A robot's connector box has a service window in its 4 mm steel lid, through which a fitter reaches a circuit board. Design the cover for that window.

All positions count from the window's centre. The window is 170 × 79 mm with 4 mm corner radii. Six M4 threads in the lid lie at x = −70, 0 and 70 mm, y = ±44.5 mm. A 1 mm rubber gasket goes between lid and cover, and the joint must keep out splashed coolant.

Neighbours limit the outline: screw heads 9.5 mm across stand at x = ±97, y = 43 mm; the lid ends at y = 53 mm; a socket begins at y = −50.5 mm. The cover carries no load but its screws. 1,200 a year.

This is a flat plate whose only work is to press on a gasket. It is laser cut from 2 mm DC01 steel, tumbled to take off the burr, and zinc plated against coolant.

The outline is 182 × 99 mm with 6 mm corners. That gives the gasket a land of 6 mm at the short ends and 10 mm along the long sides, where the screws pass. It also stays 1 mm clear of the socket below and just over 1 mm clear of the lid's corner screws.

Six 4.5 mm holes match the M4 threads. They stand 70 mm apart along the long sides but 89 mm apart across the short ends, and the steel between them has to keep the gasket pressed. Solid rubber would be squeezed only lightly, from 1 to 0.85 mm, so the steel would have to bow by much less than 0.15 mm.

At the short ends the 2 mm sheet misses this with solid rubber. Rubber with a modulus of 3.6 MPa acts here as if it had about 30 MPa, because a strip 6 mm wide and 1 mm thick, gripped by both faces, can hardly spread. Squeezed by 15%, it pushes back with 4.5 MPa, which is 27 N on each millimetre of the 6 mm land. Under that load a 40 mm wide strip of the sheet, held by the two screws, would bow by 5 × 27 × 89⁴ / (384 × 210,000 × 26.7) = 3.9 mm. Midway the rubber is left all but unpressed, and coolant can get in. Steel of 4 mm would still bow by an eighth of this, 0.5 mm. So the gasket's designer is asked to replace the solid rubber with soft closed-cell rubber foam, 2 mm thick and squeezed to 1.5 mm. Such foam pushes back with 0.1 MPa at most, or 0.6 N on each millimetre, so the 2 mm sheet bows by 0.09 mm against a squeeze of 0.5 mm. The screws would crush bare foam flat around them, so each of the gasket's six holes also gets a steel sleeve for the cover to land on, 1.5 mm high, 4.3 mm inside and 6 mm outside. That leaves 2 mm of foam on either side of it. Until the gasket is changed, the joint isn't tight, and no cover is to be made. The model below draws only the cover.

The model, in FreeCAD:

```python
"""Service cover."""

import FreeCAD as App
import Part
from FreeCAD import Vector

CLEAR = {3: 3.4, 4: 4.5, 5: 5.5, 6: 6.6, 8: 9, 10: 11}
HATCH = (182, 99, 6)
HATCH_T = 2
HATCH_SPOTS = [(x, side * 44.5) for x in (-70, 0, 70) for side in (1, -1)]


def oblong(length, width, height, radius):
    box = Part.makeBox(length, width, height, Vector(-length / 2, -width / 2, 0))
    uprights = [
        e for e in box.Edges
        if e.BoundBox.ZLength > height / 2
    ]
    return box.makeFillet(radius, uprights)


def through(shape, spots, d):
    holes = [Part.makeCylinder(d / 2, HATCH_T + 2, Vector(x, y, -1)) for x, y in spots]
    return shape.cut(holes)


length, width, radius = HATCH
part = oblong(length, width, HATCH_T, radius)
part = through(part, HATCH_SPOTS, CLEAR[4])

result = part
Part.show(result)
```
